In a robot vacuum cleaner the 200 g battery pack must not rattle when the robot drives over thresholds, and this part fills the gap between the pack and the door below it. The gap is 1.2 mm high; the pack is 71 mm long and 37 mm wide, with long edges rounded to 9.2 mm radius, and the door's flat inside is 72 × 37 mm. The part must stay on the door when an owner changes the battery, and 50,000 are needed a year.

Soft foam takes up the tolerances of pack and door, where a rigid rib would either rattle or press on the cells. The sheet is 1.8 mm thick, so the 1.2 mm gap squeezes it by a third.

The pack's rounded edges leave a flat 18.6 mm wide along its underside. The pad is 18 mm wide, so all of it bears, and 60 mm long, which supports most of the pack's length. Self-adhesive sheet keeps it on the door. A steel-rule die cuts it in one stroke, with 2 mm corners that don't peel as easily as sharp ones.

CAD program (FreeCAD, mm):

```python
"""Battery foam."""

import FreeCAD as App
import Part
from FreeCAD import Vector


def rect(x0, x1, y0, y1, start, end, corner=0):
    """The rectangle from start to end, with its upright edges rounded."""
    block = Part.makeBox(x1 - x0, y1 - y0, end - start, Vector(x0, y0, start))
    if corner:
        upright = [e for e in block.Edges if e.BoundBox.ZLength > (end - start) / 2]
        block = block.makeFillet(corner, upright)
    return block


foam = rect(-30, 30, -9, 9, 0, 1.8, 2)

result = foam
Part.show(result)
```
